Five jar lids must rise and turn together round a column. Design the piece that carries them.

Datum: column axis and the piece's top face. The lids hang on Ø5 rods with Ø14 knobs, at radius 130 and at -30°, 30°, 90°, 150° and 210°. The rods must slide freely. Each lid with its rod weighs 0.15 kg; a careless hand may add 50 N.

A plastic tube, Ø45, guides the piece on the column. Its Ø61 flange lies on top, held by three M3 screws on radius 26.5 at 90°, 210° and 330°. Two lifting studs at (±35.5, 0) and a guide pin at (0, -39.5) stand on top, each with an M4 screw from below.

At (0, -130) a disc of Ø102 rises through this level, so leave that side open. There is 39 free above, and 63 down to the lids. Solvent vapour is always present. One per machine, 200 a year.

Everything mounts on one plane, so a flat plate does the job: 5052 aluminium, 4.76 thick, laser-cut and anodised. The thickness gives the three M3 screws about nine threads, so no nuts are needed.

A hub of radius 46 carries tube, studs and pin. Five arms taper from a root radius of 24 to 11 at the tip, with 6 mm fillets between them. No arm points toward (0, -130), and the hub's edge stays 33 clear of the rising disc.

The lids hardly load it; the hand does. At the hub's edge an arm is about 39 wide and 84 from the rod: 50 × 84 / (39 × 4.76² / 6) = 29 MPa, which is low for this alloy.

The rods pass through 5.5 holes, so each lid can settle on its own jar. The tube's hole is 45.2.

CAD program (CadQuery, mm):

```python
"""Spider."""

import math
import cadquery as cq


def polar(radius, angle, centre=(0, 0)):
    return (centre[0] + radius * math.cos(math.radians(angle)), centre[1] + radius * math.sin(math.radians(angle)))


THICK = 4.76
CLEAR = {3: 3.4, 4: 4.5, 5: 5.5, 6: 6.6}  # clearance holes
REACH, DRYER_ANGLE, STATIONS = 130, -90, 6
JAR_ANGLES = [DRYER_ANGLE + k * 360 / STATIONS for k in range(1, STATIONS)]
JARS = [polar(REACH, a) for a in JAR_ANGLES]
SPIDER_HUB = 46
SPIDER_TIP = 11
SPIDER_ROOT = 24
TUBE_D = 45
TUBE_SCREWS = [polar(26.5, a) for a in range(90, 360, 120)]
GUIDE_PIN_AT = (0, -39.5)
STUD_X = 35.5


def link(length, root, tip):
    """Two circles, length apart along x, with their tangents."""
    slope = math.degrees(math.acos((root - tip) / length))
    return (
        cq.Workplane("XY")
        .moveTo(*polar(root, slope))
        .threePointArc((-root, 0), polar(root, -slope))
        .lineTo(*polar(tip, -slope, (length, 0)))
        .threePointArc((length + tip, 0), polar(tip, slope, (length, 0)))
        .close()
        .extrude(-THICK)
    )


STUDS = [(-STUD_X, 0), (STUD_X, 0)]

# the hub is turned so that its seam lies under an arm
spider = cq.Workplane("XY").circle(SPIDER_HUB).extrude(-THICK).rotate((0, 0, 0), (0, 0, 1), JAR_ANGLES[0])
arm = link(REACH, SPIDER_ROOT, SPIDER_TIP)
for angle in JAR_ANGLES:
    spider = spider.union(arm.rotate((0, 0, 0), (0, 0, 1), angle))

spider = (
    spider.edges("|Z")
    .filter(lambda e: math.hypot(e.Center().x, e.Center().y) < SPIDER_HUB + 0.1)
    .fillet(6)
)

spider = (
    spider.faces(">Z")
    .workplane(origin=(0, 0, 0))
    .hole(TUBE_D + 0.2)
    .pushPoints(JARS)
    .hole(CLEAR[5])
    .pushPoints(STUDS + [GUIDE_PIN_AT])
    .hole(CLEAR[4])
    .pushPoints(TUBE_SCREWS)
    .hole(3)
)

result = spider
```
